A slurry pipe hangs under the top frame of an underwater robot. Its upper end is already held; this part supports its lower, level end beside a hose coupling.
1. The pipe is 76 mm outside and level. Its axis is the datum.
2. A cross tube of the frame, 40 mm square with a 2.5 mm wall, runs square to the pipe above it. Its underside is 120 mm above the datum.
3. The pipe is straight from 15 mm behind the tube's front face to 25 mm in front of it, where the coupling begins.
4. Slurry at 2 bar thrusts with 0.9 kN along the pipe.
5. Thirty are needed each year, for use under water.

The straight length of pipe straddles the tube's front face, so one flat plate can lap on that face and ring the pipe, with no bend or bracket between.

It is 6.35 mm S355, cut by laser. The thrust bends it out of its plane: 0.9 kN at 120 mm is 108 N m at the tube's lower edge. The plate is 160 mm wide there, which gives 100 MPa if the pipe's upper support takes nothing. From there it narrows to a 52 mm radius round the pipe, as the bending moment falls off.

The hole is 77.5 mm, for the pipe to slide in and be welded round. Ordinary pipe may be 1% oversize, which is 76.8 mm; a close hole of 76.2 mm would be 0.6 mm too small for it. Round the smallest pipe 77.5 mm leaves 1.1 mm a side, which the weld still bridges. The lap on the tube is 32 mm high and stops 8 mm below the tube's top, which leaves a ledge for the upper weld.

The part in CadQuery (millimetres):

```python
"""Riser hanger. From the pipe's axis; lapped on the front of its bearer."""

from math import acos, atan2, cos, hypot, sin
import cadquery as cq

T6 = 6.35
PIPE_PLAY = 1.5  # ordinary pipe may be 1% oversize
TUBE = 40
TOP_Z = 1095
TOP_UNDER = TOP_Z - TUBE
PIPE_D = 76
RISER_Z = 935
RISER_PLATE_R = 52
HANGER_W = 160

lap = TOP_UNDER - RISER_Z, TOP_Z - RISER_Z - 8

# where the straight from the lap's lower corner touches the round end
angle = atan2(lap[0], HANGER_W / 2) - acos(RISER_PLATE_R / hypot(HANGER_W / 2, lap[0]))
x, y = RISER_PLATE_R * cos(angle), RISER_PLATE_R * sin(angle)

result = (
    cq.Workplane("XY")
    .moveTo(-x, y)
    .threePointArc((0, -RISER_PLATE_R), (x, y))
    .lineTo(HANGER_W / 2, lap[0])
    .lineTo(HANGER_W / 2, lap[1])
    .lineTo(-HANGER_W / 2, lap[1])
    .lineTo(-HANGER_W / 2, lap[0])
    .close()
    .moveTo(0, 0)
    .circle((PIPE_D + PIPE_PLAY) / 2)
    .extrude(T6)
)
```
